Each corner of a mobile robot has a red signal lamp that must be seen from the end and from the side. Its light shines through a window in the sheet metal body, whose corner has an outside radius of 80 mm. The window is 30 mm high and runs 26 mm past each end of the bend. The lamp module behind it has an M4 insert 35 mm past each end of the bend, at mid-height. A red cover is needed over the window, standing no more than 20 mm proud of the body so that the bumper is hit first. The robot works indoors, with temperature swings of about 30 °C. 800 covers a year.

At 800 a year, a flat blank bent hot over a form does without an injection mould. Red acrylic, 3 mm thick, cuts cleanly by laser and colours the light itself.

The bend has an inside radius of 80 mm, so the cover lies on the body. It is 39 mm high and laps the window by 4.5 mm above and below. Its legs run 47 mm past the bend and end in half circles, and the screws sit 9 mm beyond the window.

Between the screws, acrylic grows about 0.35 mm more than steel over 30 °C. The 5 mm holes give an M4 screw 1 mm of play, so the cover isn't strained at its holes.

CAD program (build123d, mm):

```python
"""Lamp lens."""

from build123d import *

SHELL_R = 80
SKIN = 1.5
LAMP_H = 39
LAMP_LEG = 47
LAMP_SCREW = 35
LENS_T = 3


def corner_strip(r0, r1, leg):
    """A strip round the corner (+x, -y) about the origin, with a straight leg at each end."""
    with BuildSketch() as strip:
        with Locations((-100, 100)):
            RectangleRounded(200 + 2 * r1, 200 + 2 * r1, r1)
            RectangleRounded(200 + 2 * r0, 200 + 2 * r0, r0, mode=Mode.SUBTRACT)
        with Locations((-leg, leg)):
            Rectangle(200, 200, align=(Align.MIN, Align.MAX), mode=Mode.INTERSECT)
    return strip.sketch


def pierce(plane, d, places, depth=SKIN):
    """Holes through a wall that begins at the plane."""
    with Locations(plane), Locations(*places):
        Hole(d / 2, depth + 1)


LAMP_WALLS = [(Plane.XZ.offset(SHELL_R), -1), (Plane.YZ.offset(SHELL_R), 1)]  # about a corner's centre, with the way that each leg runs

with BuildPart() as lens:
    extrude(corner_strip(SHELL_R, SHELL_R + LENS_T, LAMP_LEG - LAMP_H / 2), amount=LAMP_H / 2, both=True)
    for wall, way in LAMP_WALLS:
        with BuildSketch(wall):
            with Locations((way * (LAMP_LEG - LAMP_H / 2), 0)):
                Circle(LAMP_H / 2)
        extrude(amount=LENS_T)
        pierce(wall, 5, [(way * LAMP_SCREW, 0)], LENS_T)

result = lens.part
```
